Datum for all sizes: the vertical axis of a robot's round book compartment, and the top of two drawer slides; x rearward, mm.

The part carries a book bin out on those slides. They offer M4 threads at (-100, ±62) and (130, ±62). The bin's base covers x -133 to 163 and y ±141, its bottom edge is rounded to a radius of 10, and its walls lean out by 1°. It weighs 1.5 kg and holds 20 kg. Pulling the bin must bring the drawer with it, yet the bin must lift straight off.

A guide plate that locates the bin's front and sides lies on top, held by M4 screws from above at (-145, 0) and (60, ±149).

Room: radius 190 when home; y ±163 on the way out, beside the open door. 100 a year.

A flat carrier with one upstand is a job for laser-cut and bent sheet. I use 4 mm aluminium 5052, which bends well.

The bin stands directly over the slide screws, so these must be flush. An M4 countersink is 2.2 mm deep and leaves 1.8 mm under the head. The same 4 mm holds M4 threads for the guide. Bending is slight: the load overhangs each slide by 79 mm and stresses the sheet with about 3 MPa.

At the rear a lip, 140 wide, folds up to 30 mm above the tray. Its face is at x 165, 2 mm behind the bin's base, so a pull on the bin pulls the tray, while the bin still lifts off.

The sheet is 311 wide, to reach the guide's outer screws, with its corners cut to radius 188. A window of 190 × 80 over the gap between the slides saves about 0.15 kg.

The model, in FreeCAD:

```python
"""Tray. Its folded lip keeps the bin on it, and draws the tray out when the bin is pulled."""

import math

import FreeCAD as App
import Part
from FreeCAD import Vector


def both(*values):
    return [side * v for v in values for side in (-1, 1)]


def grid(dx, dy, at=(0, 0)):
    """The corners of a pattern dx by dy about a place; a pair if one size is 0."""
    return sorted({(at[0] + x, at[1] + y) for x in both(dx / 2) for y in both(dy / 2)})


CLEAR = {3: 3.4, 4: 4.5, 5: 5.5, 6: 6.6, 8: 9, 2.2: 2.7, 2.9: 3.4, 3.5: 4.5}  # clearance holes by screw
SINK = {3: 6.72, 4: 8.96, 6: 13.44}  # heads to ISO 10642
BIN_X = 15
BIN_GUIDE_HOLES = [(-145, 0), *grid(0, 298, (60, 0))]
SLIDE_AT = grid(0, 124, (-6, 0))
SLIDE_TAPS = grid(230, 0, (21, 0))
TRAY_HOLES = [(x + along, y) for x, y in SLIDE_AT for along, _ in SLIDE_TAPS]
TRAY_X = (-155, 155)
TRAY_W = 311
TRAY_R = 188
TRAY_T = 4
TRAY_WINDOW = (190, 80)
LIP_X, LIP_W, LIP_H = 165, 140, 34


def holes(d, z0, z1, places=((0, 0),)):
    return [Part.makeCylinder(d / 2, z1 - z0, Vector(x, y, z0)) for x, y in places]


def folded(points, t, y0, y1):
    """Sheet of thickness t along a middle line that turns up square, bent at an inside radius of t."""
    (x_start, z_start), (x_turn, _), (_, z_end) = points
    x_bend, z_bend = x_turn - 1.5 * t, z_start + 1.5 * t

    def side(r):
        """Start, bend and end of the side that turns at radius r."""
        c = r * math.sqrt(0.5)
        return [
            Vector(x_start, y0, z_bend - r),
            Vector(x_bend, y0, z_bend - r),
            Vector(x_bend + c, y0, z_bend - c),
            Vector(x_bend + r, y0, z_bend),
            Vector(x_bend + r, y0, z_end),
        ]

    outer, inner = side(2 * t), side(t)
    section = Part.Wire([
        Part.LineSegment(outer[0], outer[1]).toShape(),
        Part.Arc(*outer[1:4]).toShape(),
        Part.LineSegment(outer[3], outer[4]).toShape(),
        Part.LineSegment(outer[4], inner[4]).toShape(),
        Part.LineSegment(inner[4], inner[3]).toShape(),
        Part.Arc(inner[3], inner[2], inner[1]).toShape(),
        Part.LineSegment(inner[1], inner[0]).toShape(),
        Part.LineSegment(inner[0], outer[0]).toShape(),
    ])
    return Part.Face(section).extrude(Vector(0, y1 - y0, 0))


def tray_plate():
    plate = Part.makeBox(TRAY_X[1] - TRAY_X[0], TRAY_W, TRAY_T, Vector(TRAY_X[0], -TRAY_W / 2, 0))
    plate = plate.common(Part.makeCylinder(TRAY_R, TRAY_T))
    length, width = TRAY_WINDOW
    window = Part.makeBox(length, width, TRAY_T, Vector(BIN_X - length / 2, -width / 2, 0))
    window = window.makeFillet(30, [e for e in window.Edges if e.BoundBox.ZLength > TRAY_T / 2])
    return plate.cut(window)


middle = TRAY_T / 2
lip = folded([(TRAY_X[1], middle), (LIP_X + middle, middle), (LIP_X + middle, LIP_H)], TRAY_T, -LIP_W / 2, LIP_W / 2)
tray = tray_plate().fuse(lip).removeSplitter()

cuts = holes(4, 0, TRAY_T, BIN_GUIDE_HOLES)
sink_depth = (SINK[4] - CLEAR[4]) / 2
cuts += holes(CLEAR[4], 0, TRAY_T - sink_depth, TRAY_HOLES)
cuts += [
    Part.makeCone(CLEAR[4] / 2, SINK[4] / 2, sink_depth, Vector(x, y, TRAY_T - sink_depth))
    for x, y in TRAY_HOLES
]

result = tray.cut(cuts).removeSplitter()
Part.show(result)
```
